Two shallow boxes on an outdoor robot hold its power electronics. Each needs a gasket under its flat, screwed lid. 200 a year.

From the box's middle:

- Box rim 206 x 104 outside, corners R5, walls 3.
- Ten lid screws at (±96, ±45), (±35, ±45) and (±96, 0). At each, a boss stands in from the wall and reaches 5 past the screw's centre.
- Round each screw a metal pad, 6.6 across and 1.2 high, stands up from the rim. The lid stops on these pads.
- Driven water to IP55, -15 °C, opened for service.

The pads fix the gap at 1.2, so the sheet's thickness sets the squeeze: 1.5 gives a fifth. Silicone is chosen because it stays elastic in frost and recovers after the lid has been off.

The gasket is one closed frame with the rim's own outline, 3 wide along the walls. At each screw it widens over the boss and has a 6.8 hole that slips over the pad with 0.1 all round. That leaves 1.6 of rubber on the inner side of every pad, so water that creeps down a screw is still outside the seal. The ten pads also hold the limp frame in place while the lid goes on.

Laser cutting from sheet follows this outline without a die.

CAD program (build123d, mm):

```python
"""Box gasket."""

import math
from build123d import *

WALL = 3
GASKET_T = 1.5
BOX_PAD_D = 6.6
BOX = (206, 104, 29)
BOX_INSET = 7
BOX_LID_PITCH = 70
SIDES = (-1, 1)


def grid(wide, high):
    return [(i * wide / 2, j * high / 2) for i in SIDES for j in SIDES]


BOX_LID_HOLES = [*grid(BOX[0] - 2 * BOX_INSET, BOX[1] - 2 * BOX_INSET), *grid(BOX_LID_PITCH, BOX[1] - 2 * BOX_INSET), *((side * (BOX[0] / 2 - BOX_INSET), 0) for side in SIDES)]


def outline(*corners):
    """A face through corners (u, v) or (u, v, r): r rounds the corner, a negative r chamfers it."""
    face = Face(Wire.make_polygon([c[:2] for c in corners]))
    face = face if face.normal_at().Z > 0 else Face(Wire.make_polygon([c[:2] for c in corners[::-1]]))
    for u, v, *size in corners:
        if size and size[0]:
            corner = [face.vertices().sort_by_distance((u, v, 0))[0]]
            face = face.fillet_2d(size[0], corner) if size[0] > 0 else face.chamfer_2d(-size[0], -size[0], corner)
    return face


def span(u0, u1, v0, v1, r=0):
    return outline((u0, v0, r), (u1, v0, r), (u1, v1, r), (u0, v1, r))


def kinks(sketch, hollow=True):
    """The sharp inside corners of the sketch being built, or its sharp outside ones."""
    found = []
    for face in sketch.faces():
        for vertex in face.vertices():
            p = Vector(vertex)
            ways = [e.tangent_at(t) * (1 - 2 * t) for e in face.edges() for t in (0, 1) if (e.position_at(t) - p).length < 1e-5]
            if (between := ways[0] + ways[1]).length > 0.02 and face.is_inside(p + between.normalized() * 0.05) != hollow:
                found.append(vertex)
    return found


def room(length, width, holes, boss_r, blend):
    """The inside of a box, with a boss standing in from the wall at each lid screw."""
    x, y = length / 2 - WALL, width / 2 - WALL
    with BuildSketch() as inside:
        Rectangle(2 * x, 2 * y)
        for u, v in holes:
            near_x, near_y = x - abs(u) < 2 * boss_r, y - abs(v) < 2 * boss_r
            with Locations((u + math.copysign(10, u) * near_x, v + math.copysign(10, v) * near_y)):
                RectangleRounded(2 * boss_r + 20 * near_x, 2 * boss_r + 20 * near_y, boss_r - 0.5, mode=Mode.SUBTRACT)
        fillet(kinks(inside, hollow=False), blend)
    return inside.sketch


def box_room():
    return room(*BOX[:2], BOX_LID_HOLES, 5, 4.2)


def box_rim():
    return span(-BOX[0] / 2, BOX[0] / 2, -BOX[1] / 2, BOX[1] / 2, 5)


rim = box_rim()
holes = BOX_LID_HOLES
d = BOX_PAD_D + 0.2
thickness = GASKET_T
opening = box_room()

with BuildPart() as plate:
    with BuildSketch():
        add(rim)
        if opening:
            add(opening, mode=Mode.SUBTRACT)
        with Locations(*holes):
            Circle(d / 2, mode=Mode.SUBTRACT)
    extrude(amount=thickness)

result = plate.part
```
